The front ends of two 8 mm guide rods and the return of a belt meet in this block, which also stops a printer's sliding bed. Take x from the middle between the rods, y backward from the belt idler's axis and z from the sheet shelf below: the rods lie at x ±42.5, z 11.5 and end at y -18.5, and the idler is an 8 x 22 x 7 mm ball bearing at x 7.5, z 11.5 on an M8 bolt through the shelf. The shelf is 105 mm wide, begins at y -22 and has M3 holes at x ±46, y -14; the bed must stop at y -5.5, passes 25 mm above the shelf and leaves x ±27 free behind that line. The bed is driven against the stop with up to 50 N; both strands of the belt then pull on the idler with 50 N each, 100 N together. 150 are built a year without moulds.

Holding rods and idler in one piece fixes the belt's line to the rods. ABS printing gives the sockets and the idler's fork without a mould.

The body is 105 mm wide, 16.5 mm deep and 22.5 mm high, which passes under the bed with 2.5 mm to spare. Its rear face at y -5.5 is the stop. The fork reaches back to y 12.5 between the bed's two bearing holders.

The bearing turns in an 8.6 mm gap. A low cone on each side touches only its inner ring. The M8 bolt is countersunk on top and clamps fork, bearing and shelf together, so the belt's 100 N goes into the shelf through steel.

The rod sockets are 13 mm deep and drilled to 8.1 mm, a sliding fit; the rods have to be locked at their other end. The block prints on its front face, with sockets and fork pointing up, and two inserts take the screws from below.

The part in CadQuery (millimetres):

```python
"""Front block."""

import cadquery as cq

FLAT_HEADS = {3: (6.72, 2), 5: (11.2, 3), 8: (17.92, 5)}  # ISO 10642: head, key
INSERT_DEEP = 6.5  # hole for a heat-set insert of the slim series (M3 x 4 in 4.0, M4 x 6 in 5.0) and the screw's tip
SOCKET_D = 8.1
BEARINGS = {608: (8, 22, 7, 12.5), 625: (5, 16, 5, 8.5), 623: (3, 10, 4, 5.2)}  # bore, outside, width, inner ring
IDLER_BOSS = 0.8  # bears on the inner ring only
SHELF_Z = 57.5
SHELF_L = 42.5
SHELF_W = 105
BED_Y = 150
Y_ROD_Z = 69
Y_ROD_PITCH = 85
Y_ROD_FRONT = -39
HOLDER_Y = 33
HOLDER_NOSE = 29
Y_RANGE = [-114, 46]
Y_IDLER_X = 7.5
Y_IDLER_Y = -20.5
BLOCK_H = 22.5
FRONT_STOP = BED_Y + Y_RANGE[0] - HOLDER_Y - HOLDER_NOSE


def idler_bosses(x, z, width, ring):
    """Two low cones that hold the idler's inner rings and leave its outer rings free."""
    reach = width / 2 + IDLER_BOSS
    cones = [
        cq.Solid.makeCone(ring / 2 + IDLER_BOSS, ring / 2, IDLER_BOSS, cq.Vector(x, 0, z - way * reach), cq.Vector(0, 0, way))
        for way in (-1, 1)
    ]
    return cq.Workplane("XY").newObject(cones)


FRONT_BLOCK_SEATS = [(x, -14) for x in (-46, 46)]

front, back, level = -SHELF_L - Y_IDLER_Y, FRONT_STOP - Y_IDLER_Y, Y_ROD_Z - SHELF_Z
width = BEARINGS[608][2]
gap = width + 2 * IDLER_BOSS

end = (
    cq.Workplane("XZ", origin=(0, back, 0))
    .center(0, BLOCK_H / 2)
    .rect(SHELF_W, BLOCK_H)
    .extrude(back - front)
    .edges("|Y and >Z")
    .fillet(6)
    .faces("<Y")
    .edges("not <Z")
    .chamfer(1.5)
)

housing = (
    cq.Workplane("XY", origin=(Y_IDLER_X - 22, back, 0))
    .box(41, 12.5 - back, BLOCK_H, centered=False)
    .edges("|Z and >Y")
    .fillet(6)
)
pocket = (
    cq.Workplane("XY", origin=(Y_IDLER_X - 14, -14, level - gap / 2))
    .box(28, 54, gap, centered=False)
    .edges("|Z")
    .fillet(13.5)
)
end = end.union(housing).cut(pocket)
for boss in idler_bosses(Y_IDLER_X, level, width, 12).vals():
    end = end.union(cq.Workplane(obj=boss))

# idler screw
end = (
    end.copyWorkplane(cq.Workplane("XY", origin=(0, 0, BLOCK_H)))
    .pushPoints([(Y_IDLER_X, 0)])
    .cskHole(8.2, FLAT_HEADS[8][0], 90)
)

# rod sockets
end = (
    end.copyWorkplane(cq.Workplane("ZX", origin=(0, back, 0)))
    .pushPoints([(level, k * Y_ROD_PITCH / 2) for k in (-1, 1)])
    .cskHole(SOCKET_D, SOCKET_D + 1, 90, depth=FRONT_STOP - Y_ROD_FRONT + 0.1)
)

# insert holes
end = end.cut(cq.Workplane("XY").pushPoints(FRONT_BLOCK_SEATS).circle(4 / 2).extrude(INSERT_DEEP))

result = end
```
